A drone's battery slides in from the tail, beneath the main circuit board. This part guides the battery, stops it, carries the board and keeps plugging force off the board's solder. Datum: midplane x=0, y aft, z above ground, mm.

Requirements:
- Battery: 37.4 wide, z=15.2 to 30.2, front face stops at y=-1. A latch under its tail catches on the lower shell.
- Lower shell: seat at z=15; screws from below at (±15,-5.5).
- Upper shell: two ribs end at (±14,60.5), z=31.5, and keep this part down.
- Board: underside z=35.5; screws at (±15,-5.5) and (±13.5,47). A third pair, at (±13.5,-26), goes into posts on the lower shell.
- All screws: 1.7 mm tapping. Those from below end at z=19.8, those through the board at z=31.5.
- Plug hanging from the board: 12 x 5, centred at (0,-4.95), down to z=24; its two blades, 6 apart, reach aft into the battery.
- Rotor blades shake the board at up to 433 Hz.
- Every gram costs flight time.
- 100,000 a year.

An inverted trough of ABS with 1 mm walls does all of this in one moulding. Its core fills the inside and runs out at both open ends, so no slide is needed.

The trough is 37.8 mm wide inside at its roof and widens downward, at least 0.2 mm clear of the battery on each side. A bulkhead across the front stops the battery before it can drive the plug back. Ahead of it, the plug sits in a pocket with four crush ribs, so pushing and pulling load the plastic and not the solder joints. The pocket's mouth is flared to lead the plug in from above.

Four bosses on the roof lift the board to its height. The front pair stands over the screws into the lower shell, which gives the shaken board its stiffest support. At the tail, two short ribs reach to 0.05 mm above the battery and hold it down. Three large windows in the roof save weight.

The part in build123d (millimetres):

```python
"""Battery tunnel."""

import math
from collections import namedtuple
from build123d import *

RIB = 1.2
DRAFT = 1
FIT = 0.2  # running play between mouldings
Hinge = namedtuple("Hinge", "x y floor angle fold root back step knee top cheek tongue shoulder")
REAR = Hinge(29.5, 43, 15, 30, -113, 8, 9.6, 12.6, 56.3, 36.5, 5.8, 10.9, [(19, 24.2), (35.8, 34.4), (35.8, 49.2), (19, 62)])
BOSS_D = 3.8
PILOT_D = 1.35
TUNNEL_SCREW = (15, -5.5)
PACK_W = 37.4
PACK_FRONT = -1
PACK_SEAM = 24
PACK_TOP = 30.2
BLADE_PITCH, PLUG_W, PLUG_L, PLUG_Y = 6, 12, 5, PACK_FRONT - 1.45  # the plug's two contact blades, its size, and its aft face
CRUSH_GRIP = 0.03
TUNNEL_FRONT, TUNNEL_BACK, TUNNEL_WALL = -9, 63.5, 1
ROOF_Z = PACK_TOP + FIT
BOARD_Z = 35.5
BOARD_POST, BOARD_BOSS = (13.5, -26), (13.5, 47)
BOARD_SCREWS = [BOARD_POST, TUNNEL_SCREW, BOARD_BOSS]  # the middle pair lifts the board's first mode over the blades' 430 Hz
UP = (Align.CENTER, Align.CENTER, Align.MIN)
CUT = Mode.SUBTRACT


def tan(degrees):
    return math.tan(math.radians(degrees))


def pair(*places):
    """Each place on the left side and on the right."""
    return [(side * p[0], *p[1:]) for p in places for side in (1, -1)]


def boss(places, d, z0, z1, mode=Mode.ADD, draft=0.5):
    """Round bosses or holes, d across at z0, that widen toward z1."""
    wide = d + 2 * abs(z1 - z0) * tan(draft)
    with Locations(*[(x, y, min(z0, z1)) for x, y in places]):
        if draft:
            Cone(*((d / 2, wide / 2) if z1 > z0 else (wide / 2, d / 2)), abs(z1 - z0), align=UP, mode=mode)
        else:
            Cylinder(d / 2, abs(z1 - z0), align=UP, mode=mode)


def draw(sketch, height, draft, mode):
    """Extrudes a level sketch up or down, narrowing by the draft."""
    way = Vector(0, 0, math.copysign(1, height))
    solids = extrude(sketch, abs(height), dir=way, mode=Mode.PRIVATE).solids()
    if draft:
        base = Plane(sketch.faces()[0].center(), z_dir=way)
        solids = [s.draft([f for f in s.faces() if abs(f.normal_at().Z) < 0.5], base, draft) for s in solids]
    add(solids, mode=mode)


def pad(places, w, l, z0, z1, mode=Mode.ADD, draft=0.5, r=0, turn=0):
    """Ribs, pads or pockets, w by l at z0, that widen toward z1."""
    more = abs(z1 - z0) * tan(draft)
    with BuildSketch(Plane.XY.offset(z1)) as outline:
        with Locations(*places):
            if r:
                RectangleRounded(w + 2 * more, l + 2 * more, r + more, rotation=turn)
            else:
                Rectangle(w + 2 * more, l + 2 * more, rotation=turn)
    draw(outline.sketch, z0 - z1, draft, mode)


inside, top, length = PACK_W + 2 * FIT, ROOF_Z + TUNNEL_WALL, TUNNEL_BACK - TUNNEL_FRONT
middle, plug, blades = [(0, (TUNNEL_FRONT + TUNNEL_BACK) / 2)], [(0, PLUG_Y - PLUG_L / 2)], BLADE_PITCH + 2.4
with BuildPart() as tunnel:
    pad(middle, inside + 2 * TUNNEL_WALL, length, top, REAR.floor)
    pad(middle, inside, length + 4, ROOF_Z, REAR.floor - 1, CUT)
    pad([(0, PACK_FRONT - 0.62)], inside + 0.8, 1.1, REAR.floor + 4, ROOF_Z + 0.5)  # the pack stops on this bulkhead, short of the plug
    pad([(0, PLUG_Y - PLUG_L / 2 - 0.3)], PLUG_W + 2.7, PLUG_L + 2, PACK_SEAM - 0.5, ROOF_Z + 0.5)  # the plug's pocket
    pad(plug, PLUG_W + 2 * FIT, PLUG_L + 0.25, top + 1, PACK_SEAM - 1, CUT)
    pad([(0, PACK_FRONT + 1.8)], blades, 7.8, top + 1, REAR.floor, CUT)
    reach = PLUG_L / 2 + 0.4 - CRUSH_GRIP
    boss([(x, plug[0][1] + side * reach) for x in (-5.2, 5.2) for side in (1, -1)], 0.8, PACK_SEAM - 0.5, top, draft=0)  # crush ribs leave the plug no play
    pad(plug, PLUG_W + 0.2, PLUG_L - 0.2, top - 0.8, top + 0.2, CUT, 30)
    boss(pair(TUNNEL_SCREW), BOSS_D - 0.2, REAR.floor, ROOF_Z + 0.5, draft=DRAFT)
    pad(pair((TUNNEL_SCREW[0], PACK_FRONT - 2)), 1, 2.6, REAR.floor + 4.5, ROOF_Z + 0.5)  # back the bulkhead
    boss(pair(TUNNEL_SCREW), PILOT_D - 0.05, REAR.floor + 5.6, REAR.floor - 1, CUT)
    boss(pair(*BOARD_SCREWS[1:]), BOSS_D, BOARD_Z, top - 0.5, draft=DRAFT)
    boss(pair(TUNNEL_SCREW), PILOT_D - 0.05, ROOF_Z + 0.3, BOARD_Z + 1, CUT)
    boss(pair(BOARD_BOSS), PILOT_D - 0.05, ROOF_Z - 1, BOARD_Z + 1, CUT)
    pad(pair((14, TUNNEL_BACK - 4.5)), RIB, 8, PACK_TOP + 0.05, ROOF_Z + 0.5, draft=0)  # hold the pack down at its latch
    pad([(0, 15.5), (0, 34)], 32, 15.5, ROOF_Z - 1, top + 1, CUT, 0, r=3)  # save weight
    pad([(0, 52.5)], 19, 15.5, ROOF_Z - 1, top + 1, CUT, 0, r=3)

result = tunnel.part
```
